An intermediate gear in a toy car's drive turns on a fixed pin. Before the gearbox is closed, the plate, this gear and a second gear behind it must hold together as one set in the hand.

Measured in mm along the pin from the plate's outer face:

- Plate: PA6, 0 to 1.9, with a hole of 1.46. Nothing may stand out of its outer face.
- Gear: 2.2 to 12.4, bore 1.6, PA6, up to 2,700 rpm, greased.
- Support rib: 12.9 to 14.1, with an open seat 1.54 wide. The pin is laid in sideways.
- Tooth loads: 7.7 N at 4.4 and 1.7 N at 9.4.

The yearly need is 300,000.

A headed steel pin does both jobs: the shank is the gear's axle and the head keeps the set together. Cold heading forms it from wire in one blow, with no waste, which suits 300,000 a year. C10C is soft enough to head and strong enough here. Between plate and rib the pin spans 11 mm, and the two loads give at most 16 N mm. On a 1.5 mm shank that is 48 MPa.

The shank is pressed into the 1.46 mm hole, flush with the plate's outer face, and leaves the gear 0.1 mm of play. It is 14.4 mm long under the head. The head therefore lies 0.3 mm beyond the rib, and the pin drops into its seat without catching.

The head is 2.6 mm across and 0.6 mm high, enough to stop a 1.6 mm bore. The far end is chamfered to enter the plate.

The model, in OpenSCAD:

```openscad
// Gear pin. Its head keeps the intermediate gear on the plate, and that gear the second one; z = 0 is the face under the head, and z runs toward the plate, whose outer face is at z = PIN_LENGTH.

$fn = 96;

PIN_D = 1.5;
PIN_LENGTH = 14.4;
PIN_HEAD = [2.6, 0.6];

module gear_pin_section() {
    r = PIN_D / 2;
    head_r = PIN_HEAD[0] / 2;
    high = PIN_HEAD[1];
    polygon([
        [0, -high],
        [head_r - 0.2, -high],
        [head_r, 0.2 - high],
        [head_r, 0],
        [r, 0],
        [r, PIN_LENGTH - 0.3],
        [r - 0.15, PIN_LENGTH],
        [0, PIN_LENGTH]
    ]);
}

rotate_extrude() gear_pin_section();
```
